Two battery leads end in panel connectors that people plug and unplug by hand. The stand holds both connectors upright at the rim of a robot's deck.
- Datum: connector mounting plane x = 0, outward positive; deck z = 0.
- Connectors are 14 wide, 30 high and 12 mm deep, with centres at z = 30 and 74. Each has two M3 screws 9 mm above and below its centre, and a 4.5 mm lead that leaves backward through a 7 mm grommet hole.
- Deck threads: M3 at x = 12 and 22. The deck ends at x = 38.
- Battery trays on both sides leave a gap 26 mm wide at x = -3, widening outward.
- Plugging pushes inward with up to 50 N.
- Six a year.

The push decides the thickness. At the upper connector, 50 N acts about 68 mm above the bend, which gives 3.4 N m. A strip 20 mm wide and 3 mm thick sees 113 MPa there; at 2 mm it would see 255 MPa and yield. The section through the lower lead hole is loaded about the same.

So the part is an L of 3 mm 5052 sheet, laser-cut and bent once. It stands 92 mm high, just above the top connector, on a 28 mm foot. At 20 mm wide it fits the gap with 3 mm to spare on each side.

The foot points outward, where the deck threads are. Its screws go in first, since the lower connector overhangs the inner one. The connectors' M3 threads are cut straight into the sheet, six turns each, so no nuts are needed behind. The stand is anodised black.

CAD program (FreeCAD, mm):

```python
"""Plug stand."""

import math
import FreeCAD as App
import Part
from FreeCAD import Vector

CLEAR = {2.5: 2.9, 3: 3.4, 4: 4.5, 5: 5.5, 6: 6.6}
PLUG_STAND = (20, 28, 92)
STAND_T = 3
PACK_PLUG_Z = (30, 74)
PACK_LEAD_HOLE = 7
X = Vector(1, 0, 0)
Z = Vector(0, 0, 1)


def drill(d, depth, point, way):
    """A drill that goes in at the point, through the face that looks this way."""
    return Part.makeCylinder(d / 2, depth, point, -way)


def bent(foot, tall, width, t):
    """A strip bent into an L, with an inside radius of one thickness."""
    y = -width / 2
    c = 2 * t  # height of the bend's centre, which is t in front of the upright

    def bend(r):
        s = r * math.sqrt(0.5)
        return Part.Arc(Vector(t - r, y, c), Vector(t - s, y, c - s), Vector(t, y, c - r)).toShape()

    def line(a, b):
        return Part.LineSegment(Vector(a[0], y, a[1]), Vector(b[0], y, b[1])).toShape()

    section = Part.Wire([
        bend(2 * t),
        line((t, 0), (foot, 0)),
        line((foot, 0), (foot, t)),
        line((foot, t), (t, t)),
        bend(t),
        line((0, c), (0, tall)),
        line((0, tall), (-t, tall)),
        line((-t, tall), (-t, c)),
    ])
    return Part.Face(section).extrude(Vector(0, width, 0))


PLUG_STAND_SCREWS = ((12, 0), (22, 0))

PACK_PLUG_SCREWS = ((0, -9), (0, 9))

(wide, foot, tall), t = PLUG_STAND, STAND_T
stand = bent(foot, tall, wide, t)
holes = [drill(CLEAR[3], t, Vector(x, y, t), Z) for x, y in PLUG_STAND_SCREWS]
for z in PACK_PLUG_Z:
    for y, dz in PACK_PLUG_SCREWS:
        holes.append(drill(3, t, Vector(0, y, z + dz), X))  # M3
    holes.append(drill(PACK_LEAD_HOLE, t, Vector(0, 0, z), X))

result = stand.cut(holes)
Part.show(result)
```
